Eight short links per toy, so 800,000 a year, each steering one leg of a walking spider. It swings on a fixed pivot and guides a point of the driving rod, 17.2 mm away.

Heights are from the face that the link lies on, which is the same at both ends. At the fixed pivot a pin with a 4.3 mm journal passes through, and its head, 8.4 mm across, sits 3.8 mm up. At the other end the rod has a 3 mm peg with two lugs along the rod, 5.1 mm over their tips and 1.7 mm wide. They begin 2.0 mm up and are 1.3 mm thick. The angle between link and rod stays between 42 and 82 degrees in use.

A held leg can put some 40 N along the link. A child assembles it by hand, and it runs dry.

The lugs make the far joint a bayonet: I only have to give the link a keyhole that lines up with them outside the working range. Its slot runs along the link, so it meets the lugs at 0 degrees, and the walk stays at least 42 away.

The link is moulded in ABS. At the peg it is 1.8 mm thick, with 0.1 mm free above and below. At the fixed pivot the eye grows to 3.6 mm, to fill the pin's 3.8 mm and steady the link against tilting. Both holes have 0.25 mm of play.

The shank is 5 mm wide and 3.3 mm thick. The thick part stops 3.75 mm from the peg's axis, so the lugs, which reach 2.55 mm, can sweep past. Beside the peg, 40 N makes 5 MPa. Only 0.95 mm of eye lies behind the slot, and is to be tested. The eyes are 9.2 and 7.5 mm across, and 1.5 mm radii blend them into the shank.

The part in build123d (millimetres):

```python
"""Lower rocker."""

import math
from build123d import *

DRAFT = 1
LEAST_DRAFT = 0.6  # a slab's draft unless told; not used on this link, whose holes are parallel
PLAY = 0.25  # on the diameter of a link's pivot
LEAD = 0.3  # lead-in chamfer
EYE_LEAD = 0.15  # of the keyhole, on the face where the peg enters; the lugs bear on the other face
EDGE = 0.4  # edge radius
LOWER_L = 17.2
LINK_T = 1.8
PEG_D = 3
LUG_W = 1.7
LUG_REACH = 2.55
EYE_D = 7.5
BIG_EYE_D = 9.2
LOWER_W = 5
LOWER_EYE_T = 3.6
LOWER_SHANK_T = 3.3
NECK_R = 1.5
MARK = (2.6, 0.1)  # diameter and depth of the shallow rounds on the links
LOWER_MARKS_X = (6.2, 10.5)
JOURNAL_D = 4.3
SLOPE = math.tan(math.radians(DRAFT))


def turned(*outline):
    """A solid of revolution about Z through (radius, z) points."""
    with BuildPart() as solid:
        with BuildSketch(Plane.XZ):
            Polygon((0, outline[0][1]), *outline, (0, outline[-1][1]), align=None)
        revolve(axis=Axis.Z)
    return solid.part


def peg(d, root, tip, lead=LEAD, slope=SLOPE):
    """A round boss along Z, d across at its root, chamfered at its tip."""
    r = d / 2 - abs(tip - root) * slope
    return turned((d / 2, root), (r, tip - math.copysign(lead, tip - root)), (r - lead, tip))


def bore(d, mouth, floor, slope=0, through=False, lead=LEAD):
    """A hole along Z, d across at its floor, with a lead-in at its mouth, and at its floor too if through is set."""
    step, r = math.copysign(lead, floor - mouth), d / 2 + abs(floor - mouth) * slope
    end = [(d / 2, floor - step), (d / 2 + lead, floor)] if through else [(d / 2, floor)]
    return turned((r + lead, mouth), (r, mouth + step), *end)


def dimple(size, face):
    """A shallow round, sunk into a face that looks toward +Z."""
    return peg(size[0], face, face - size[1], lead=size[1] / 2)


def slab(x0, x1, width, root, tip, corner=0.0, y=0.0, taper=LEAST_DRAFT):
    """A drafted block along Z, with these sizes at its root."""
    with BuildPart() as block:
        with BuildSketch(Plane.XY.offset(root)) as plan:
            with Locations(((x0 + x1) / 2, y)):
                Rectangle(x1 - x0, width)
            if corner:
                fillet(plan.vertices(), corner)
        extrude(amount=tip - root)
        sides = [face for face in block.faces() if abs(face.normal_at().Z) < 0.5]
        draft(sides, Plane((0, 0, root), z_dir=(0, 0, tip - root)), taper)
    return block.part


def keyhole(angle=0.0):
    with BuildSketch() as hole:
        Circle((PEG_D + PLAY) / 2)
        SlotOverall(2 * LUG_REACH + 2 * PLAY, LUG_W + 2 * PLAY, rotation=angle)
    return hole.sketch


with BuildPart() as rocker:
    with BuildSketch() as plan:
        Circle(BIG_EYE_D / 2)
        Rectangle(LOWER_L, LOWER_W, align=(Align.MIN, Align.CENTER))
        with Locations((LOWER_L, 0)):
            Circle(EYE_D / 2)
        fillet([v for v in plan.vertices() if abs(v.Y) > 1], NECK_R)
    extrude(amount=LINK_T)
    fillet(rocker.edges().filter_by(Plane.XY), EDGE)
    add(slab(0, LOWER_L - EYE_D / 2, LOWER_W, LINK_T / 2, LOWER_SHANK_T, EDGE, taper=DRAFT))
    add(peg(BIG_EYE_D - 2 * EDGE - 0.1, LINK_T, LOWER_EYE_T))
    add(bore(JOURNAL_D + PLAY, LOWER_EYE_T, 0), mode=Mode.SUBTRACT)
    with BuildSketch():
        with Locations((LOWER_L, 0)):
            add(keyhole())
    extrude(amount=LINK_T, mode=Mode.SUBTRACT)
    with Locations((LOWER_L, 0)):
        add(bore(PEG_D + PLAY, 0, LINK_T, lead=EYE_LEAD), mode=Mode.SUBTRACT)
    with Locations(*[(x, 0) for x in LOWER_MARKS_X]):
        add(dimple(MARK, LOWER_SHANK_T), mode=Mode.SUBTRACT)

result = rocker.part
```
